The brush motor of a washing robot lies behind the brush hood, and wants a cover against spray and knocks.

Measure rearward from the hood's back wall, upward from the glass, and inward from the motor's mounting face. The wall is 1.5 mm aluminium sheet, flat from 62 to 99 mm up, and ends 3 mm inward of the mounting face. The motor's axis is 58 mm rearward and 51 mm up. The motor is 60 mm in diameter and 182 mm long, with a 61 mm square flange over its first 14 mm.

Its 7 mm cable leaves the inner end and needs a sealed M16 exit in line with the axis, with room to bend. A carrying handle begins 253 mm inward. The motor is itself sealed to IP65, but water must not stand around it. Panel clamps pass underneath, so keep the cover at least 30 mm up. We make 200 a year.

The motor is already sealed, so the cover only has to turn spray away and let water out. I leave the bottom open. The hood's wall shields the upper part of the front, and the motor's mounting stands 3 mm off the outer end, which leaves a top, a back and an inner end to make.

All three come from one piece of 1.5 mm 5052 sheet, laser-cut and folded. It matches the hood's own sheet, so the two can be welded and coated together.

The top is 87 mm up, on the flat of the hood's wall, and clears the flange by 4 mm. The back is 95 mm from the hood and clears it by 5 mm. The inner end stands 231 mm from the mounting face. That leaves about 47 mm behind the motor for the cable, and stops short of the handle. A 16.3 mm hole there takes the gland.

The lower edge stops 36 mm up. The motor hangs 15 mm below it, which I accept to keep thin sheet away from the clamps.

CAD program (CadQuery, mm):

```python
"""Motor cover. x runs inward, y rearward and z upward from the glass; the motor's mounting face is at x = -616, and the back of the hood's wall at y = -398."""

import cadquery as cq

SKIN_R = 2
HOOD_X = 613
HOOD_T = 1.5
HOOD_BACK = -398
MOTOR_AT = (-340, 51)
MOTOR_COVER_X, MOTOR_COVER_Y, MOTOR_COVER_Z = 385, -303, (36, 87)
GLAND_D = 16

(low, top), bend = MOTOR_COVER_Z, SKIN_R + HOOD_T


def folded(workplane, wall, end):
    """The section of a folded sheet. Its outer face runs up at wall and then along the top to end; SKIN_R is the inside radius."""
    return (
        workplane.moveTo(wall, low)
        .lineTo(wall, top - bend)
        .tangentArcPoint((-bend, bend))
        .lineTo(end, top)
        .lineTo(end, top - HOOD_T)
        .lineTo(wall - bend, top - HOOD_T)
        .tangentArcPoint((SKIN_R, -SKIN_R))
        .lineTo(wall - HOOD_T, low)
        .close()
    )


def block(x, y, z):
    """A box between pairs of limits."""
    return cq.Workplane("XY", origin=(x[0], y[0], z[0])).box(x[1] - x[0], y[1] - y[0], z[1] - z[0], centered=False)


rear = folded(cq.Workplane("YZ", origin=(-HOOD_X, 0, 0)), MOTOR_COVER_Y, HOOD_BACK).extrude(HOOD_X - MOTOR_COVER_X - bend)
side = folded(cq.Workplane("XZ", origin=(0, MOTOR_COVER_Y - bend, 0)), -MOTOR_COVER_X, -HOOD_X).extrude(MOTOR_COVER_Y - bend - HOOD_BACK)

cover = (
    rear.union(side)
    .union(block((-HOOD_X, -MOTOR_COVER_X - HOOD_T - 0.2), (MOTOR_COVER_Y - HOOD_T, MOTOR_COVER_Y), (low, top - bend)))
    .union(block((-MOTOR_COVER_X - HOOD_T, -MOTOR_COVER_X), (HOOD_BACK, MOTOR_COVER_Y - HOOD_T - 0.2), (low, top - bend)))
    .cut(
        cq.Workplane("YZ", origin=(-MOTOR_COVER_X - HOOD_T, 0, 0))
        .moveTo(*MOTOR_AT)
        .circle((GLAND_D + 0.3) / 2)
        .extrude(HOOD_T)
    )
)

result = cover
```
